The camera head of a robotic mower needs a cap that shades its window and covers its roof. Datum: the window's plane, on the middle line, at the head's lower joint; y to the rear, z up.

- Head housing: up to 150 mm wide and 243 mm long, roof at z = 52.
- Lenses at z = 29, 6 mm behind the window's plane, spread over x = ±36. Leave them 50° of view upward and a free view to both sides.
- A keypad, 78 mm wide in front, 70 mm behind and 96 mm long, starts at y = 135 and must stay reachable.
- Behind the head a pod, up to 100 mm wide and 35 mm high, carries a stop button. Keep clear of it.
- Beside the head the mower's hood rises to the rear: z = −14 at y = 51, 8 at y = 141 and 19 at y = 221. Keep clear of it too.
- Screws come from inside the housing through seats at (±40, 76, z = 41) and (±52, 177, z = 39), at the bottom of wells 7.4 mm wide in its roof.
- Sun, rain, hose jets, knocks from hands. Top no higher than z = 60.
- 20,000 a year.

The cap is all surface and sits in full sun, so I mould it in ASA, 2.5 mm thick, with 0.7 mm of air over the housing. It is 170 mm wide and tops out at z = 55.

The roof reaches about 13 mm ahead of the window. From the lenses its edge appears 55° up, so it keeps higher sun off them and stays out of the picture. From there the edge slopes back as it descends. At lens height the cheeks begin behind the lens fronts, which leaves the side view free. Lower sun from ahead still reaches the lenses, and the whole glass is in shade only when the sun ahead stands above 73°.

An opening follows the keypad with 0.4 mm of gap. A notch at the rear clears the pod; its sides lean 4°, since the two mould halves shut against each other there. The flanks lean 3° to leave the mould. Their lower edge rises to the rear and stays above the hood, by 14 mm at y = 51 and by about 5 mm at the closest, farther back.

Four 6 mm bosses stand on the housing's seats, with pilot holes for 2.9 mm screws from inside. No screw shows, and none pierces the roof.

The part in CadQuery (millimetres):

```python
"""Visor. The origin lies on the ground under the middle of the mower's rear axle; the brief's datum is at (0, -281, 276) here, with the same axes."""

import math
import cadquery as cq

PILOT3 = 2.4
BOSS3 = 6
SKIN = 2.5  # covers
HEAD_BACK = -38
POD_BACK = 47
POD_PLAN = [(50, HEAD_BACK - 22, 5), (42, POD_BACK, 12)]
HEAD_SEAM = 276
POD_TOP = 311
VISOR_FOOT = 270
VISOR_ROWS = [(-300, 84, 331), (-265, 85.2, 331), (-230, 85.5, 331), (-195, 85, 331), (-160, 84, 330.9), (-130, 82.7, 330.7), (-104, 81.2, 330.5), (-82, 79.6, 330.3),
              (-64, 78, 329.8), (-50, 75.6, 328.4), (-40, 73, 325), (-33, 70.4, 319), (-29, 68.4, 311), (-27, 67, 301)]
VISOR_FULL = 4.6  # exponent of its section
VISOR_EDGE = [(-298, 336), (-282, 317, 60), (-234, 275, 14), (-15, 308), (-15, 336)]  # y, z, radius
VISOR_SCREWS = [(40, -205, 317), (52, -104, 315)]
KEYPAD = [(39, -146, 10), (35, -50, 10)]


def both(points):
    """Each place and its twin across the middle plane."""
    return [(side * p[0], *p[1:]) for p in points for side in (1, -1)]


def whole(half):
    """A symmetric outline from its half on the +x side, given from front to back."""
    return [*half, *((-p[0], *p[1:]) for p in reversed(half))]


def polar(radius, degrees):
    return radius * math.cos(math.radians(degrees)), radius * math.sin(math.radians(degrees))


def outline(corners, z=0, grow=0, plane="XY"):
    """A closed wire through corners (x, y, radius), moved outward by grow."""
    points = [cq.Vector(c[0], c[1], 0) for c in corners]
    turn = math.copysign(1, sum(a.x * b.y - b.x * a.y for a, b in zip(points, points[1:] + points[:1])))
    runs = []
    for k, corner in enumerate(corners):
        come, go = (points[k] - points[k - 1]).normalized(), (points[(k + 1) % len(points)] - points[k]).normalized()
        bend = math.atan2(come.cross(go).z, come.dot(go))
        out = cq.Vector(come.y + go.y, -come.x - go.x, 0).normalized() * turn
        convex = math.copysign(1, bend * turn)
        at = points[k] + out * (grow / math.cos(bend / 2))
        if len(corner) > 2 and corner[2]:
            radius = max(corner[2] + convex * grow, 0.4)
            leg = radius * math.tan(abs(bend) / 2)
            runs.append((at - come * leg, at - out * (convex * radius * (1 / math.cos(bend / 2) - 1)), at + go * leg))
        else:
            runs.append((at,))
    start = runs[0][-1]
    path = cq.Workplane(plane).workplane(offset=z).moveTo(start.x, start.y)
    for run in runs[1:] + runs[:1]:
        path = path.lineTo(run[0].x, run[0].y)
        if len(run) > 1:
            path = path.threePointArc(run[1], run[2])
    return path.close()


def lean(height, draft):
    return abs(height) * math.tan(math.radians(draft))


def peg(at, d, z0, z1, draft):
    """A round boss, pin or hole, d across at z0; it narrows toward z1 by the draft."""
    return cq.Solid.makeCone(d / 2, d / 2 - lean(z1 - z0, draft), z1 - z0, cq.Vector(at[0], at[1], z0), cq.Vector(0, 0, 1))


def pilot(at, d, z0, z1):
    """A cored hole for a thread-forming screw, d across at its mouth."""
    return peg(at, d, z0, z1, 0.55)


def visor_body(inset):
    """The visor's outer shape, moved inward by inset."""
    sections = []
    for k, (y, half, top) in enumerate(VISOR_ROWS):
        a, b = VISOR_ROWS[max(k - 1, 0)], VISOR_ROWS[min(k + 1, len(VISOR_ROWS) - 1)]
        fall = math.atan2(a[2] - b[2], b[0] - a[0])
        y, half, high = y - inset * math.sin(fall), half - inset, top - inset * math.cos(fall) - VISOR_FOOT
        points = []
        for angle in (0, 14, 28, 39, 48, 57, 68, 79, 90):
            c, s = polar(1, angle)
            r = (abs(c) ** VISOR_FULL + s ** VISOR_FULL) ** (-1 / VISOR_FULL)
            points.append(((half - lean(high * s * r, 3)) * c * r, VISOR_FOOT + high * s * r))
        points += [(-p[0], p[1]) for p in points[-2::-1]]
        section = cq.Workplane("XZ", origin=(0, y, 0)).spline(points, parameters=list(range(len(points)))).close()
        sections.append(section.val())
    return cq.Solid.makeLoft(sections)


def visor_notch():
    """It clears the stop pod; its sides lean 4 degrees for the mould."""
    top = POD_TOP + 0.4
    plan = whole(POD_PLAN)
    return cq.Solid.makeLoft([outline(plan, top, -0.2).val(), outline(plan, HEAD_SEAM, -0.2 + lean(top - HEAD_SEAM, 4)).val()], True)


visor = (
    cq.Workplane(obj=visor_body(0))
    .intersect(outline(VISOR_EDGE, plane="YZ").extrude(250, both=True))
    .cut(visor_body(SKIN))
    .cut(outline(whole(KEYPAD), 315, 0.4).extrude(20))
    .cut(visor_notch())
)
mid_skin = visor_body(SKIN / 2)
for at in both(VISOR_SCREWS):
    z = at[2]
    boss = cq.Workplane(obj=peg(at, BOSS3, z, 335, -0.5)).intersect(mid_skin)
    visor = visor.union(boss).cut(pilot(at, PILOT3, z, z + 10))

result = visor
```
